Barrel of an air cylinder that stops pallets. Its front face bolts under a conveyor plate and is the datum.

- Plate screws: 40 mm square, M5 passing through or M6 into either end.
- Front cover: M40 x 1 thread to 11.8 mm deep; 37.9 mm pilot with O-ring, 17.2 to 22 mm. Its 44 mm shoulder presses on the front face with 18 kN. An M4 screw locks it at 15 mm.
- Piston: runs in 40 mm; its seal, 40.9 mm when free, enters from the rear and works between 30 and 59 mm.
- Rear plate: 40.9 mm across from 67.9 mm, with O-ring between 68.9 and 71 mm; 41.9 mm collar ending at 72.35 mm, against circlip DIN 472 42 x 1.75.
- Ports: Rc 1/8, one side, at 23.5 and 67 mm.
- Outside: 4 mm magnetic switches.
- 1.0 MPa, proof 1.5; 58 N m of tilt at the cover.
- Room 65 x 65 x 90 mm; light; 3,000 a year.

An extruded 6063-T6 profile gives the switch slots and port ridge without milling, and 3,000 a year carries its die. The profile is 53 mm square. The ridge adds 4 mm, so a port 9.2 mm deep still ends short of the bore. Three sides carry shallow channels.

The bore is honed to 40.04 mm and comes to size with its hard coat. A 40.6 mm gallery behind the cover lets the hone run out and takes the front airway.

The front mouth is 40.4 mm, which leaves the cover a seat 1.8 mm wide: 18 kN on 239 mm² is 75 MPa, and 58 N m adds 24.

From 65.2 mm the bore widens to 41 mm, so the free seal passes the rear airway untouched. There the wall is 2.6 mm under the channels: 12 MPa at proof pressure. The circlip groove keeps 3.8 mm from the end, which makes the body 78 mm long.

CAD program (CadQuery, mm):

```python
"""Body."""

import math

import cadquery as cq

BORE = 40
STROKE = 25
EDGE = 0.3  # broken edges
LEAD = 0.5  # lead-in of seats and spigots, across
SEAL_RAMP = 0.9  # its length where a seal enters
BODY_W = 53
BODY_L = 53 + STROKE
CORNER = 2.3
RIDGE_H, RIDGE_TOP_W, RIDGE_FOOT_W = 4, 16, 22
RIDGE_TOP = BODY_W / 2 + RIDGE_H
SLOT_LEAN = 25  # slots for 4 mm cylinder switches
SLOT_FLOOR, SLOT_H, SLOT_W, SLOT_MOUTH = 23.3, 4.7, 5, 4
WAIST_DEPTH, WAIST_W, WAIST_FLOOR_W = 0.5, 31, 29
CHANNEL_SIDES = (90, 180, 270)
CHANNEL_FLOOR, CHANNEL_H, CHANNEL_W, CHANNEL_MOUTH = 23.1, 1, 19.2, 17.4
RIB_W = 1.8
DIE_R, LIP_R = 0.4, 0.2
MOUNT_PITCH = 40
MOUNT_DRILL = 5.1
MOUNT_THREAD = 6
MOUNT_THREAD_L = 11
MOUNT_SINK_D = 6.4
COUNTERBORE_D, COUNTERBORE_DEPTH, COUNTERBORE_MOUTH = 9.5, 7, 10.4
PORTS_Z = (23.5, BODY_L - 11)
PORT_THREAD = 9.73
PORT_PITCH = 25.4 / 28
PORT_TAPER = 1 / 16
PORT_USEFUL_L = 6.5  # full thread, as long as that of an R 1/8 fitting
PORT_THREAD_L = PORT_USEFUL_L + 1.5 * PORT_PITCH  # with the lead of a short bottoming tap
PORT_DEPTH = PORT_THREAD_L + 1.5 * PORT_PITCH
PORT_DRILL, PORT_MOUTH = 8.4, 10.2
AIRWAY_D = 3
AIRWAYS_Z = (PORTS_Z[0] + 0.5, PORTS_Z[1])
SET_THREAD = 4
SET_MOUTH = 4.4
LOCK_SCREW_Z = 15
COVER_THREAD = 40
COVER_THREAD_L = 12.5
RELIEF_D, RELIEF_END = 40.4, 17.2  # the lock screw enters here, clear of the O-ring
PILOT_BORE, COVER_END = 38, 22  # the free O-ring clears the thread's crests
HONED_D = BORE + 0.04
GALLERY_D, GALLERY_W = 40.6, 4  # the hone runs out here, and the front airway enters
REAR_SEAT_D = 41
REAR_SEAT_Z = AIRWAYS_Z[1] - AIRWAY_D / 2 - EDGE
CLIP_BORE = 42
CLIP_GROOVE_D = 44.5
CLIP_GROOVE_W = 1.85
CLIP_MARGIN = 3.8
CLIP_Z = BODY_L - CLIP_MARGIN - CLIP_GROOVE_W
PLATE_COLLAR_L = 1.2
REAR_CONE_Z = CLIP_Z - PLATE_COLLAR_L
REAR_BORE = [(CLIP_BORE + 2 * LEAD, BODY_L), (CLIP_BORE, BODY_L - LEAD), (CLIP_BORE, REAR_CONE_Z + SEAL_RAMP),
             (REAR_SEAT_D, REAR_CONE_Z), (REAR_SEAT_D, REAR_SEAT_Z)]


def half_section(*corners):
    """A turned outline from (diameter, z) corners, to be revolved about z."""
    return cq.Workplane("XZ").polyline([(d / 2, z) for d, z in corners]).close()


def band(inner_d, outer_d, z, width):
    """The section of a plain ring or groove."""
    return half_section((inner_d, z), (outer_d, z), (outer_d, z + width), (inner_d, z + width))


def turned(outline):
    """The solid of a turned outline."""
    return outline.revolve(360, (0, 0, 0), (0, 1, 0))


def symmetric_bar(*corners):
    """A bar as long as the body, from the right half of its (width, y) outline."""
    right = [(w / 2, y) for w, y in corners]
    left = [(-x, y) for x, y in reversed(right)]
    return cq.Workplane("XY").polyline(right + left).close().extrude(BODY_L)


def on_lip(edge):
    """Whether an upright edge belongs to the lips of a switch slot."""
    center = edge.Center()
    return abs(math.hypot(center.x, center.y) - (SLOT_FLOOR + SLOT_H)) < 0.2


def body_section():
    """The bar with the outline that the extrusion die gives."""
    half = BODY_W / 2
    waist_floor = half - WAIST_DEPTH
    channel = symmetric_bar(
        (RIB_W, waist_floor), (RIB_W, CHANNEL_FLOOR), (CHANNEL_W, CHANNEL_FLOOR),
        (CHANNEL_W, CHANNEL_FLOOR + CHANNEL_H), (CHANNEL_MOUTH, CHANNEL_FLOOR + CHANNEL_H),
        (CHANNEL_MOUTH, waist_floor), (WAIST_FLOOR_W, waist_floor), (WAIST_W, half))
    slot = symmetric_bar(
        (SLOT_W, SLOT_FLOOR), (SLOT_W, SLOT_FLOOR + SLOT_H),
        (SLOT_MOUTH, SLOT_FLOOR + SLOT_H), (SLOT_MOUTH, SLOT_FLOOR + 2 * SLOT_H))
    section = (
        cq.Workplane("XY")
        .rect(BODY_W, BODY_W)
        .extrude(BODY_L)
        .edges("|Z")
        .chamfer(CORNER)
        .union(symmetric_bar((RIDGE_FOOT_W, half), (RIDGE_TOP_W, RIDGE_TOP)))
    )
    for side in CHANNEL_SIDES:
        section = section.cut(channel.rotate((0, 0, 0), (0, 0, 1), side))
    for lean in (-SLOT_LEAN, SLOT_LEAN):
        section = section.cut(slot.rotate((0, 0, 0), (0, 0, 1), lean))
    section = section.edges("|Z").filter(lambda edge: not on_lip(edge)).fillet(DIE_R)
    return section.edges("|Z").filter(on_lip).fillet(LIP_R)


def port_hole():
    """The room of one port; z = 0 is its mouth, and it points to -z."""
    outline = half_section((0, 0), (PORT_MOUTH, 0), (PORT_THREAD, (PORT_THREAD - PORT_MOUTH) / 2),
                           (PORT_THREAD - PORT_TAPER * PORT_THREAD_L, -PORT_THREAD_L), (PORT_DRILL, -PORT_THREAD_L),
                           (PORT_DRILL, -PORT_DEPTH), (0, -PORT_DEPTH))
    return turned(outline)


bore = half_section(
    (0, BODY_L), *REAR_BORE, (HONED_D, REAR_SEAT_Z - SEAL_RAMP), (HONED_D, COVER_END), (PILOT_BORE, COVER_END),
    (PILOT_BORE, RELIEF_END + SEAL_RAMP), (PILOT_BORE + 2 * LEAD, RELIEF_END), (COVER_THREAD, RELIEF_END),
    (COVER_THREAD, (RELIEF_D - COVER_THREAD) / 2), (RELIEF_D, 0), (0, 0))
relief = band(0, RELIEF_D, COVER_THREAD_L, RELIEF_END - COVER_THREAD_L)
gallery = band(0, GALLERY_D, COVER_END, GALLERY_W)
clip_groove = band(0, CLIP_GROOVE_D, CLIP_Z, CLIP_GROOVE_W)
port = port_hole().rotate((0, 0, 0), (1, 0, 0), -90)

body = body_section()
for cut in (bore, relief, gallery, clip_groove):
    body = body.cut(turned(cut))

for end_z, outward in ((0, -1), (BODY_L, 1)):
    end = cq.Plane((0, 0, end_z), (1, 0, 0), (0, 0, outward))
    seat = cq.Plane((0, 0, end_z - outward * COUNTERBORE_DEPTH), (1, 0, 0), (0, 0, outward))
    body = (
        body.copyWorkplane(cq.Workplane(end))
        .rarray(MOUNT_PITCH, MOUNT_PITCH, 2, 2)
        .cskHole(COUNTERBORE_D, COUNTERBORE_MOUTH, 90, COUNTERBORE_DEPTH)
        .copyWorkplane(cq.Workplane(seat))
        .rarray(MOUNT_PITCH, MOUNT_PITCH, 2, 2)
        .cskHole(MOUNT_THREAD, MOUNT_SINK_D, 90, MOUNT_THREAD_L)
    )
body = (
    body.copyWorkplane(cq.Workplane("XY", origin=(0, 0, BODY_L)))
    .rarray(MOUNT_PITCH, MOUNT_PITCH, 2, 2)
    .hole(MOUNT_DRILL)
)

for z in PORTS_Z:
    body = body.cut(port.translate((0, RIDGE_TOP, z)))
ridge = cq.Workplane("ZX", origin=(0, RIDGE_TOP, 0))
body = (
    body.copyWorkplane(ridge)
    .pushPoints([(z, 0) for z in AIRWAYS_Z])
    .hole(AIRWAY_D, RIDGE_TOP)
    .copyWorkplane(ridge)
    .pushPoints([(LOCK_SCREW_Z, 0)])
    .cskHole(SET_THREAD, SET_MOUTH, 90, RIDGE_TOP)
)

result = body
```
